Inside a vacuum gate valve, this part carries the lever's shaft on the wall that separates it from the actuator.

Here x runs from the shaft's axis toward that wall, y across, and depth along the shaft from the valve's middle plane.

- Wall: flat face at x = 50, 18 mm thick. Holes in it must stay blind.
- Bearings: 55 x 13 mm at depth 30.2 to 43.2; 42 x 12 mm at 89 to 101. They bear 1.2 and 4.1 kN as the gate locks.
- Keeper: a 4 mm plate on the bracket's front face, which holds the large bearing's outer ring. Three M4 x 12 screws, not vented, on a 68 mm circle, the first at 15° from x toward y.
- Crank: hub radius 20 mm, depth 65 to 85. Its pin, with a 14 mm head, stops at x = ±27, y = -36, and is pulled 25 mm toward lesser depth at either stop.
- Actuator rod: 25 mm, at y = -38, depth 75, reaching in to x = 34.
- Limits: end cover at x = -41, rear wall at depth 106.
- Must come out through the end cover's opening, and return to its exact place.
- 1e-9 mbar, 150 °C bake; 120 a year.

The crank swings between the two bearings, so the bracket is a C: a 12 mm foot on the wall, and cheeks of 15 and 16 mm. It is milled from one block of 304L, without welds to distort the bores or trap gas.

The bearings' bores are cut from the front and shrink with depth: 55 mm seat, 48 mm lip, 42 mm seat, 36 mm lip. One setting therefore keeps both bearings in line, and the small bearing passes through the large one's lip.

Three M4 holes in the front cheek take the keeper's screws. They are drilled 18 mm deep, to open between the cheeks. At 15 mm, the cheek's own thickness, the one nearest the wall would end inside the 9 mm radius at the cheek's root, up to 2.2 mm short of breaking through, and trap gas under its screw.

Three M8 screws hold the foot. Their heads face the end cover, and a key reaches them past shaft and crank. A fourth, in the matching corner, would break into the 32 mm opening for the actuator rod. Two 6 mm dowels bring the bracket back to its place.

Two round notches, 20 mm across, are cut into one flank at x = ±27. Without them the front cheek would stop the pin's head before the pin had left the crank.

The cheeks' ends keep 3.5 mm from the end cover, and the rear cheek 1 mm from the rear wall.

The model, in build123d:

```python
"""Pivot bracket: a foot, and a cheek for each bearing. The origin lies on the shaft's axis in the valve's middle plane, and z is minus the depth.
One flank is notched for the actuator rod, and for the crank's pin at both ends of its swing: with the valve open, the pin is pulled just inside
the end cover. In the names below, the arm is the crank."""

from math import acos, atan2, cos, degrees, hypot, radians
from build123d import *

OVER_CENTRE = 1.3
END_PLAY = 0.2
PRESS = 0.02
TAIL_X = -183
TRAVEL = 339
PIVOT_X, PIVOT_Y = -640, 150
LEVER_L = 290
LINKAGE_L = 193
ARM_L = 45
DRIVE_Y = -38
DRIVE_Z = -75
DRIVE_WALL_X = 50
CHEEK_W, CHEEK_R, CHEEK_ROOT_R, CHEEK_FOOT, CHEEK_GRIP, PIN_WAY = 75, 16, 9, 12, 7, 20
FRONT_CHEEK, REAR_CHEEK = (-45, -30), (-105, -89)
PIVOT_SCREWS, PIVOT_DOWELS = [(-27, -54), (27, -54), (27, -80)], [(-11, -52), (10, -80)]
DOWEL_D = 6
LEVER_BEARING = (30, 38, 55, 13)  # 6006
ARM_BEARING = (20, 27, 42, 12)  # 6004
LEVER_BEARING_LIP, ARM_BEARING_LIP = 48, 36
KEEPER_CIRCLE = 68
KEEPER_SCREWS = 3
KEEPER_ANGLE = 15
BELLOWS_BORE = 32
CLEAR = {2: 2.4, 3: 3.2, 4: 4.5, 5: 5.5, 6: 6.6, 8: 9}
HEAD = {2: 3.8, 3: 5.5, 4: 7, 5: 8.5, 6: 10, 8: 13}


def lever_angle(tail_x):
    """The lever's direction when the pin by which it moves the gate's carriage stands at tail_x, measured from the port's axis."""
    reach = hypot(tail_x - PIVOT_X, PIVOT_Y)
    knee = acos((LEVER_L**2 + reach**2 - LINKAGE_L**2) / (2 * LEVER_L * reach))
    return degrees(atan2(-PIVOT_Y, tail_x - PIVOT_X) - knee)


SHUT_ANGLE = lever_angle(TAIL_X + OVER_CENTRE)
SWING = SHUT_ANGLE - lever_angle(TAIL_X + OVER_CENTRE - TRAVEL)
ARM_OFFSET = round(SHUT_ANGLE + 90 - SWING / 2)
ARM_ANGLE = SHUT_ANGLE - ARM_OFFSET
ARM_PIN_X = round(ARM_L * cos(radians(ARM_ANGLE)))
LEVER_BEARING_Z = FRONT_CHEEK[1] - END_PLAY - LEVER_BEARING[3]
SHAFT_END_Z = REAR_CHEEK[1] - ARM_BEARING[3]
DOWN = (Align.CENTER, Align.CENTER, Align.MAX)


def facing(point, way):
    """A place on a face, with Z pointing out of it."""
    return Plane(point, z_dir=way).location


def drill(d, depth):
    Cylinder(d / 2, depth, align=DOWN, mode=Mode.SUBTRACT)


def counterbore(d, thickness, grip):
    drill(CLEAR[d], thickness)
    drill(HEAD[d] + 1, thickness - grip)


def on_drive_wall(places, x=DRIVE_WALL_X, way=-1):
    """Places (y, z) about the lever's pivot on the drive wall's inner face, or on a face parallel to it."""
    return [facing((x, y, z), (way, 0, 0)) for y, z in places]


bottom, top, root = REAR_CHEEK[0], FRONT_CHEEK[1], CHEEK_FOOT + CHEEK_ROOT_R
with BuildPart() as bracket:
    with BuildSketch(Plane.XY.offset(bottom)) as outline:
        with Locations((DRIVE_WALL_X, 0)):
            Rectangle(DRIVE_WALL_X + CHEEK_W / 2, CHEEK_W, align=(Align.MAX, Align.CENTER))
        fillet(outline.vertices().group_by(Axis.X)[0], CHEEK_R)
        with Locations((ARM_PIN_X, -CHEEK_W / 2), (-ARM_PIN_X, -CHEEK_W / 2)):
            Circle(PIN_WAY / 2, mode=Mode.SUBTRACT)
    extrude(amount=top - bottom)
    with BuildSketch(Plane.XZ):
        with Locations((DRIVE_WALL_X - CHEEK_FOOT, REAR_CHEEK[1])):
            RectangleRounded(2 * CHEEK_W, FRONT_CHEEK[0] - REAR_CHEEK[1], CHEEK_ROOT_R, align=(Align.MAX, Align.MIN))
    extrude(amount=CHEEK_W / 2, both=True, mode=Mode.SUBTRACT)
    with Locations((0, 0, top)):
        drill(LEVER_BEARING[2] - PRESS, top - LEVER_BEARING_Z)
        drill(LEVER_BEARING_LIP, top - FRONT_CHEEK[0])
        drill(ARM_BEARING[2] - PRESS, top - SHAFT_END_Z)
        drill(ARM_BEARING_LIP, top - bottom)
        with PolarLocations(KEEPER_CIRCLE / 2, KEEPER_SCREWS, KEEPER_ANGLE):
            drill(4, top - FRONT_CHEEK[0] + 3)  # deeper than the cheek, so that the hole in the root's radius opens too, and vents its screw
    with Locations(*on_drive_wall(PIVOT_SCREWS, DRIVE_WALL_X - root)):
        counterbore(8, root, CHEEK_GRIP)
    with Locations(*on_drive_wall(PIVOT_DOWELS, way=1)):
        drill(DOWEL_D - PRESS, root)
    with Locations(*on_drive_wall([(DRIVE_Y, DRIVE_Z)], way=1)):
        drill(BELLOWS_BORE, DRIVE_WALL_X - ARM_PIN_X)

result = bracket.part
```
